Road wheel for a light two-wheeled toy car that runs on hard floors and short carpet.

- Datum: the end of the axle. The axle is knurled steel, 1.97 to 2.02 mm before 5 µm of plating.
- The wheel's middle plane lies 5 mm inboard of the datum, and the axle's centre runs 37.5 mm above the floor.
- Other parts of the car begin 13.8 mm inboard of the datum.
- A child pushes the wheel on by hand. It must then turn with the axle and cover the axle's end.
- It should roll smoothly on a hard floor yet find grip in carpet pile.
- Children should be able to fix things near the rim with 2.3 mm tapping screws.
- Load: 0.6 N of weight and up to 7.1 mN m of drive.
- 200,000 a year.

Rolling smoothly and biting into pile are split between two features. A 2 mm thick outer ring, 75 mm across, rolls on hard floor. Eight cross paddles, 10 mm wide, stop at 37.2 mm radius, 0.3 mm inside the ring, so they touch only where the wheel sinks in.

It is moulded in PP, which gives when pushed over a shaft. The mould parts through the middle of the rings, so the paddles taper by 1° both ways. Two inner rings and eight short spokes tie the paddles to the hub.

The hub is 7 mm across and reaches 5 mm inwards and 7 mm outwards. Its bore is 10 mm deep: a 2.05 mm guide keeps the wheel square, and the last 2 mm, at 1.92 mm, grips the knurl. The remaining 2 mm closes the end over the axle. The gate sits there, on a small pip with a dimple round it.

Eight pads near the rim carry two 1.8 mm pilots each.

The part in CadQuery (millimetres):

```python
"""Paddle wheel. The origin lies on the axle's line in the wheel's middle plane; z points outward, and the axle's end (the datum) is at z = 5."""

import math
import cadquery as cq

PRESS_BORE, GUIDE_BORE = 1.92, 2.05  # a hub slides on over its guide and is tight only on a short land at its end
GRIP = 2
PILOT = 1.8
LEAD_IN = 0.3
DRAFT = 1
SLOPE = math.tan(math.radians(DRAFT))
WHEEL_R, WHEEL_T, WHEEL_Y, SPOKES, SPOKE_W = 37.5, 2, 45, 8, 2
WHEEL_RINGS = ((34.2, WHEEL_R), (26, 28.6), (8.5, 10.5))
SPOKE_FROM, SPOKE_TO = 3, 16  # the spokes start inside the hub
PADDLE_FROM, PADDLE_TO, PADDLE_W, PADDLE_T = 15, 37.2, 10, 1.4
PAD_W, PAD_HOLE_R, PAD_HOLE_Y = 10, 31.3, 3.2
HUB_D, HUB_IN, HUB_OUT, GATE_PIP = 7, 5, 7, 1.8
CAR_AXLE_L = 100


def half_section(*points):
    """The (radius, z) outline of a round feature."""
    return cq.Workplane("XZ").polyline(points).close()


def press_bore(mouth, end, grip=GRIP):
    """The section of a bore for a pushed-in shaft: lead-in, guide, and the land that grips."""
    inward = math.copysign(1, end - mouth)
    land, guide, tight = end - inward * grip, GUIDE_BORE / 2, PRESS_BORE / 2
    return half_section((0, mouth), (guide + 0.2, mouth), (guide, mouth + inward * LEAD_IN), (guide, land - inward * LEAD_IN), (tight, land), (tight, end), (0, end))


def disc_plane():
    """The underside of the flat wheel."""
    return cq.Workplane("XY", origin=(0, 0, -WHEEL_T / 2))


# hub, drafted both ways from the middle plane
wheel = half_section(
    (0, -HUB_IN),
    (HUB_D / 2 - HUB_IN * SLOPE, -HUB_IN),
    (HUB_D / 2, 0),
    (HUB_D / 2 - HUB_OUT * SLOPE, HUB_OUT),
    (0, HUB_OUT),
).revolve()

# flat wheel: spokes, rings and pads
wheel = wheel.union(
    disc_plane()
    .polarArray((SPOKE_FROM + SPOKE_TO) / 2, 0, 360, SPOKES)
    .rect(SPOKE_TO - SPOKE_FROM, SPOKE_W)
    .extrude(WHEEL_T)
)
for inner, outer in reversed(WHEEL_RINGS):
    wheel = wheel.union(disc_plane().circle(outer).circle(inner).extrude(WHEEL_T))
wheel = wheel.union(
    disc_plane().polarArray(PAD_HOLE_R, 0, 360, SPOKES).rect(8, PAD_W).extrude(WHEEL_T)
)
for y in (PAD_HOLE_Y, -PAD_HOLE_Y):
    wheel = wheel.cut(
        disc_plane()
        .polarArray(math.hypot(PAD_HOLE_R, y), math.degrees(math.atan2(y, PAD_HOLE_R)), 360, SPOKES)
        .circle(PILOT / 2)
        .extrude(WHEEL_T)
    )

# paddles, drafted both ways from the middle plane
paddles = (
    cq.Workplane("XY")
    .polarArray((PADDLE_FROM + PADDLE_TO) / 2, 0, 360, SPOKES)
    .rect(PADDLE_TO - PADDLE_FROM, PADDLE_T)
    .extrude(PADDLE_W / 2, taper=DRAFT)
)
wheel = wheel.union(paddles).union(paddles.mirror("XY"))

wheel = wheel.cut(press_bore(-HUB_IN, CAR_AXLE_L / 2 - WHEEL_Y).revolve())
wheel = wheel.cut(
    half_section((GATE_PIP / 2, HUB_OUT), (1.1, HUB_OUT - 0.8), (2.2, HUB_OUT - 0.8), (2.4, HUB_OUT)).revolve()
)  # dimple round the gate

result = wheel
```
